This is the rising stem of a 300 mm gate valve. It pushes and pulls the wedge with up to 56 kN over a 312 mm stroke and must not turn under 200 N·m. Heights are from its foot, valve shut.

The wedge holds the foot in a T-slot: 53 mm wide and 19.3 mm high, with a 36 mm opening above, up to the wedge's top at 39 mm. At 357 mm a bush faces down with a 45° mouth, 44 mm wide, narrowing to 36.5 mm. The raised stem must seal there. Graphite packing for a 36 mm shaft stands from 377 to 449 mm, and the gland's flange ends at 530 mm. A bronze nut, Tr36 × 6 left hand, reaches from 943 to 1,008 mm. Above it the way is 38 mm wide.

Water or steam at up to 425 °C wets the lower end; rain reaches the greased thread. The raised top may stand 1,166 mm above the raised foot. We need 300 a year.

One bar has to pull the wedge, seal in packing and carry the thread. It is turned from tempered stainless 420, which stands steam and rain, and the 36 mm shank is ground where the packing rubs.

The head is 60 mm across with flats 48 mm apart. In the 53 mm slot it turns about 9° before the flats bear and hold the torque. The 31 mm neck has 1.5 mm corner radii and is thicker than the thread's 29 mm root, which stays the weakest section: 56,000 / 660 = 85 MPa. The 200 N·m adds 16 × 200,000 / (π × 29³) = 42 MPa of shear there, which makes √(85² + 3 × 42²) = 112 MPa together.

A 45° cone, 46 mm at its base, starts 44 mm up. It meets the bush's 44 mm mouth after 312 mm.

The stem is 1,000 mm long, threaded over the top 384 mm. Raised, the thread starts 15 mm below the nut; shut, it starts 86 mm above the gland's flange, so it never enters the packing. Shut, 53 mm of full thread remain in the nut.

The part in CadQuery (millimetres):

```python
"""Stem."""

import cadquery as cq

STEM_D = 36
STEM_L = 1000
HEAD_D = 60
HEAD_W = 48
HEAD_H = 19
STEM_NECK = 31
NECK_R = 1.5
CONE_D, CONE_Z, CONE_H = 46, 44, 5  # backseat cone

stem = (
    cq.Workplane("XZ")
    .moveTo(0, 0)
    .lineTo(HEAD_D / 2 - 1, 0)
    .lineTo(HEAD_D / 2, 1)
    .lineTo(HEAD_D / 2, HEAD_H)
    .lineTo(STEM_NECK / 2 + NECK_R, HEAD_H)
    .tangentArcPoint((STEM_NECK / 2, HEAD_H + NECK_R), relative=False)
    .lineTo(STEM_NECK / 2, CONE_Z - 3 - NECK_R)
    .tangentArcPoint((STEM_NECK / 2 + NECK_R, CONE_Z - 3), relative=False)
    .lineTo(CONE_D / 2, CONE_Z - 3)
    .lineTo(CONE_D / 2, CONE_Z)
    .lineTo(STEM_D / 2, CONE_Z + CONE_H)
    .lineTo(STEM_D / 2, STEM_L - 4)
    .lineTo(STEM_D / 2 - 4, STEM_L)
    .lineTo(0, STEM_L)
    .close()
    .revolve(360, (0, 0), (0, 1))
)

flats = cq.Workplane("XY").rarray(1, HEAD_W + 60, 1, 2).rect(120, 60).extrude(HEAD_H)

result = stem.cut(flats)
```
